- This part closes the underside of a 52 x 63 mm battery board and carries heat down into the pack. It lies on a flat insulating sheet, so nothing may stand out below.
- Places count from the board's front left corner, x right, y back.
- Four spacers, 4 mm in diameter, rest on its inner face at (2.7, 60), (49.3, 44.8), (2.7, 12.7) and (49.3, 2.8), and hold the board 3 mm away.
- At the same places M2 screws come from below. Their 90° countersunk heads are 3 mm across, and each pulls with about 250 N.
- A soft heat pad, 22 x 18 mm, presses on it round (25, 51.5).
- Live solder joints on 7 mm square pads lie over it at (48.1, 59.1) and (3.9, 50.9); keep metal away from them.
- An antenna at x above 46, y 7–30 needs a metal-free zone.
- Plate temperature about 80 °C. Quantity: 100,000 a year.

A flat aluminium plate spreads the heat and gives the screws a seat. Nothing is pressed into it, so it can be the harder 6061-T6. It is stamped from 1.5 mm sheet and anodised.

The 2.2 mm holes have countersinks 3.2 mm wide and 0.5 mm deep, so the heads lie flush and 1 mm of straight hole remains. Each head bears on a ring between 2.2 and 3 mm, 3.3 mm² in plan: 250 / 3.3 = 76 MPa, far below the alloy's yield of about 275 MPa. The countersinks come within 1.1 mm of the edge, so they are coined before the outline is blanked.

The outline follows the whole board except for three notches. Two of 8 x 8 mm lie under the live joints and leave 0.4 to 0.6 mm along the pads' sides; the pads' corners just reach the notches' rounded corners, but 3 mm above them. The third, 6.7 mm deep from y = 6.6 to 36, clears the antenna. All corners are rounded by 1 to 2 mm.

CAD program (CadQuery, mm):

```python
"""Bottom plate. Its outer face lies on z = 0."""

import cadquery as cq

WIDTH = 52
LENGTH = 63
CORNER_R = 2
POSTS = [(2.7, 60), (49.3, 44.8), (2.7, 12.7), (49.3, 2.8)]
SCREW_HOLE = 2.2
PLATE_T = 1.5
ANTENNA_X = 45.3
ANTENNA_Y = 6.6
BOTTOM_OUTLINE = [  # notched under both live joints and the antenna
    (0, LENGTH, CORNER_R), (0, 55, 1), (8, 55, 2), (8, 47, 2), (0, 47, 1), (0, 0, CORNER_R), (WIDTH, 0, CORNER_R),
    (WIDTH, ANTENNA_Y, 1.5), (ANTENNA_X, ANTENNA_Y, 2), (ANTENNA_X, 36, 2), (WIDTH, 36, 1.5),
    (WIDTH, 55, 1), (44, 55, 2), (44, LENGTH, 1)]
SINK_D = 3.2


def make_sheet(corners, thickness):
    sheet = cq.Workplane("XY").polyline([(x, y) for x, y, _ in corners]).close().extrude(thickness)
    for x, y, radius in corners:
        sheet = sheet.edges(cq.selectors.NearestToPointSelector((x, y, thickness / 2))).fillet(radius)
    return sheet


# The workplane on the outer face looks down, so its y axis is reversed
result = (
    make_sheet(BOTTOM_OUTLINE, PLATE_T)
    .faces("<Z")
    .workplane(origin=(0, 0, 0))
    .pushPoints([(x, -y) for x, y in POSTS])
    .cskHole(SCREW_HOLE, SINK_D, 90)
)
```
